This frame joins every unit of a 0.5 kg indoor camera rover, 50 a year; places are in mm from mid-axle, x forward, y left, z up. Two drive servos (case 41 × 20, 55.5 over tabs, stall 0.34 N·m) lie with their middles at x 10.3, their tabs' inner faces at y ±31.5 and four M3 holes each, 49 × 10 apart, while the wheels' inner faces run at y ±42.8. On top, at z 15.2, sit a cell holder and a controller on knurled stand-offs (shank 4.2 × 4.2) at (−24.7, −37.2), (−23.5, 11.1), (27.3, −32.1) and (27.3, −4.1); a nose arm bolts up against z −6.6 with M3 at (37.2, ±9), and a battery bracket's two legs, 11 wide and 2 thick with heels 9.3 wide and 4.5 thick toward x 4, screw into the left side, with thread-forming 2.5 × 12 screws sunk 1 mm, at x −16.5 and 24.5, z 12.7, their outer faces at y 40.5.

The servo cases reach z 10 and the controller stands on z 15.2, so with 0.2 mm of air there is room for a 5 mm deck. It is printed in PLA with the deck on the bed, and legs and nose posts rise without support. Only a 2.3 × 2.5 mm corner of the rear left leg starts in the air, over the pocket for the bracket's heel; any sag there is pared flush before the bracket goes in.

Four legs carry the servo tabs. Stall torque puts only 0.34 / 0.049 = 7 N on each end. M3 nuts slide into 2.7 mm slots from the servo's side, behind 2.3 mm of wall, and the servo's case then shuts them in.

The stand-offs go in hot, each in 8.4 mm of deck. At the rear right that pad swells 0.9 mm past the edge and still clears the wheel by 1.4 mm.

Two posts reach 16.8 mm below the deck to the nose arm, joined by a 4.3 mm web. The bracket's legs sit in pockets in the left edge. Their screw pilots lie sideways and print oval, so they are drilled to 2 mm.

CAD program (FreeCAD, mm):

```python
"""Chassis. Deck with four servo legs and two nose posts. Origin: on top of the deck, over the middle of the axle."""

import math

import FreeCAD as App
import Part
from FreeCAD import Vector

PLAY = 0.2  # a side, between a print and what slides into it
M3_CLEAR = 3.4
NUT_SLOT_AF = 5.7
NUT_SLOT_W = 2.7
NUT_SLOT_WALL = 2.3
AXLE_Z = 31
SERVO_L = 41
SERVO_W = 20
SERVO_Y = 4  # its base, from the centre plane
SERVO_MID = 10.3  # the middle of its case, ahead of the axle
SERVO_TAB_Z = 27.5
SERVO_HOLES = (49, 10)
DECK_T, DECK_W, DECK_REAR = 5, 81, -29
DECK_UNDER = AXLE_Z + SERVO_W / 2 + PLAY
DECK_Z = DECK_UNDER + DECK_T
LEG_T, LEG_H, LEG_W, LEG_SPAN = 4, 25.5, 15.2, 57
FRONT = SERVO_MID + LEG_SPAN / 2 + LEG_T
LEG_INNER = DECK_W / 2 - LEG_W
TAB_SEAT_Y = SERVO_Y + SERVO_TAB_Z
NUT_SEAT_Y = TAB_SEAT_Y - NUT_SLOT_WALL
NOTCH_X = 32.2
NOSE_W, POST_GAP, POST_WEB = 28, 7.6, 4.3
NOSE_BOLTS = [(37.2, -9), (37.2, 9)]
NOSE_Z = 22.4
NOSE_FLOOR = 2
MICRO_Z = NOSE_Z + NOSE_FLOOR
CLAMP_WALL = 2
CLAMP_LEG_W = 11
CLAMP_LEG_X = 20.5
HEEL_X = 24.3
HEEL_T = 4.5
HOLDER_X = 4
CLAMP_SCREW_L = 12
CLAMP_PILOT = 2
CLAMP_SINK = 1
CLAMP_PILOT_L = CLAMP_SCREW_L + CLAMP_SINK - HEEL_T + 1.5
CLAMP_SCREW_XS = (HOLDER_X - CLAMP_LEG_X, HOLDER_X + CLAMP_LEG_X)
BOARD_X, BOARD_Y = -38.7, -39.7
BOARD_HOLES = [(14, 2.5), (15.2, 50.8), (66, 7.6), (66, 35.6)]
SPACER_SHANK_D = 4.2
SPACER_HOLE_D = 4
SPACER_BOSS_D = 2 * SPACER_SHANK_D  # deck round each stand-off; at the rear right one it swells past the edge, behind the wheel


def span(x0, x1, y0, y1, z0, z1):
    """A box from corner to corner."""
    corner = Vector(min(x0, x1), min(y0, y1), min(z0, z1))
    return Part.makeBox(abs(x1 - x0), abs(y1 - y0), abs(z1 - z0), corner)


def nut_slot(x, z, side):
    """Room for a nut at x and z, open toward the middle of the servo."""
    end = 1 if x > SERVO_MID else -1
    half = NUT_SLOT_AF / 2
    corner = half / math.cos(math.radians(30))
    y = side * NUT_SEAT_Y
    points = [
        Vector(SERVO_MID, y, z - half),
        Vector(x + end * corner / 2, y, z - half),
        Vector(x + end * corner, y, z),
        Vector(x + end * corner / 2, y, z + half),
        Vector(SERVO_MID, y, z + half),
    ]
    profile = Part.Face(Part.makePolygon(points + points[:1]))
    return profile.extrude(Vector(0, -side * NUT_SLOT_W, 0))


def servo_holes():
    return [(SERVO_MID + i * SERVO_HOLES[0] / 2, j * SERVO_HOLES[1] / 2) for i in (-1, 1) for j in (-1, 1)]


def deck_holes():
    return [(BOARD_X + x, BOARD_Y + y) for x, y in BOARD_HOLES]


axle = AXLE_Z - DECK_Z
down = Vector(0, 0, -1)

deck = span(DECK_REAR, FRONT, -DECK_W / 2, DECK_W / 2, -DECK_T, 0)
bosses = [Part.makeCylinder(SPACER_BOSS_D / 2, DECK_T, Vector(x, y, -DECK_T)) for x, y in deck_holes()]
deck = deck.multiFuse(bosses).removeSplitter()
for side in (-1, 1):
    deck = deck.cut(span(NOTCH_X, FRONT, side * NOSE_W / 2, side * LEG_INNER, -DECK_T, 0))
deck = deck.cut(span(NOTCH_X + POST_WEB, FRONT, -POST_GAP / 2, POST_GAP / 2, -DECK_T, 0))
for x in CLAMP_SCREW_XS:  # seats for the clamp's legs
    deck = deck.cut(span(x - CLAMP_LEG_W / 2 - PLAY, x + CLAMP_LEG_W / 2 + PLAY, DECK_W / 2 - CLAMP_WALL, DECK_W / 2, -DECK_T, 0))
for end in (-1, 1):
    deck = deck.cut(span(HOLDER_X + end * (CLAMP_LEG_X - CLAMP_LEG_W / 2 - PLAY), HOLDER_X + end * (HEEL_X + PLAY), DECK_W / 2 - HEEL_T, DECK_W / 2, -DECK_T, 0))

legs = []  # each with a seat for a servo tab
for side in (-1, 1):
    for end in (-1, 1):
        inner = SERVO_MID + end * LEG_SPAN / 2
        legs.append(span(inner, inner + end * LEG_T, side * LEG_INNER, side * (DECK_W / 2 - CLAMP_WALL * (side > 0 > end)), -LEG_H, -DECK_T))
        legs.append(span(SERVO_MID + end * (SERVO_L / 2 + 2 * PLAY), inner, side * LEG_INNER, side * TAB_SEAT_Y, -LEG_H, -DECK_T))

# posts and the web between them
posts = span(NOTCH_X, FRONT, -NOSE_W / 2, NOSE_W / 2, MICRO_Z - DECK_Z, -DECK_T)
posts = posts.cut(span(NOTCH_X + POST_WEB, FRONT, -POST_GAP / 2, POST_GAP / 2, MICRO_Z - DECK_Z, -DECK_T))

chassis = deck.multiFuse(legs + [posts]).removeSplitter()

for x, y in NOSE_BOLTS:
    chassis = chassis.cut(Part.makeCylinder(M3_CLEAR / 2, LEG_H, Vector(x, y, 0), down))
for x, y in deck_holes():  # for the board's stand-offs
    chassis = chassis.cut(Part.makeCylinder(SPACER_HOLE_D / 2, DECK_T, Vector(x, y, 0), down))
    chassis = chassis.cut(Part.makeCone(SPACER_HOLE_D / 2 + PLAY, SPACER_HOLE_D / 2, PLAY, Vector(x, y, 0), down))
for side in (-1, 1):
    for x, z in servo_holes():
        chassis = chassis.cut(Part.makeCylinder(M3_CLEAR / 2, TAB_SEAT_Y - LEG_INNER, Vector(x, side * LEG_INNER, axle + z), Vector(0, side, 0)))
        chassis = chassis.cut(nut_slot(x, axle + z, side))  # the servos' nuts slide in from the servo's bay
for x in CLAMP_SCREW_XS:  # pilots for the clamp's thread-forming screws
    chassis = chassis.cut(Part.makeCylinder(CLAMP_PILOT / 2, CLAMP_PILOT_L, Vector(x, DECK_W / 2 - HEEL_T, -DECK_T / 2), Vector(0, -1, 0)))

result = chassis.removeSplitter()
Part.show(result)
```
